Keep a conveyor's idler wheel centred between its two end plates, within half a millimetre either way. One ring goes on each side, round the fixed axle.

Measured from the wheel's centre, the bearing's outer face lies at 12.9 and the plate's inner face at 20. The axle is 19.8 across there. The bearing's inner ring is 20 inside and 27 outside and stands still; the seal and outer ring beyond it turn. The plate has a slot 20.2 high, along which axle and ring move together when the chain is tensioned.

Side forces are small and there is no rotation. Light oil may reach the ring. We need 1,200 a year.

A plain ring is enough, and at this size it is quickest turned and parted from free-cutting steel bar, then blackened.

The outside is 26, just within the 27 of the still inner ring, so it can't rub on the seal. It also overlaps the plate's 20.2 slot by almost 3 mm above and below, and can't slip in. The bore is 20, which slides over the 19.8 axle.

The gap is 20 − 12.9 = 7.1. The ring is 6.8 long, so the wheel has 0.3 of play to each side. That stays inside the half millimetre and leaves the axle free to slide. Edges are broken by 0.2.

CAD program (CadQuery, mm):

```python
"""Idler spacer. z = 0 is its end against the bearing, 12.9 from the wheel's centre; z points to the plate."""

import cadquery as cq

RAIL_W = 40
IDLER_BEARING = (20, 42, 12, 27)  # 6004
EDGE_BREAK = 0.2
SHIM_T = 1.8
IDLER_BEARING_OUT = SHIM_T / 2 + IDLER_BEARING[2]
AXLE_END_PLAY = 0.3
SLEEVE_D = 26
SLEEVE_BORE = IDLER_BEARING[0]
SPACER_L = RAIL_W / 2 - IDLER_BEARING_OUT - AXLE_END_PLAY
bore = SLEEVE_BORE
outside = SLEEVE_D
length = SPACER_L

result = (
    cq.Workplane("XY")
    .circle(outside / 2)
    .circle(bore / 2)
    .extrude(length)
    .edges("%CIRCLE")
    .chamfer(EDGE_BREAK)
)
```
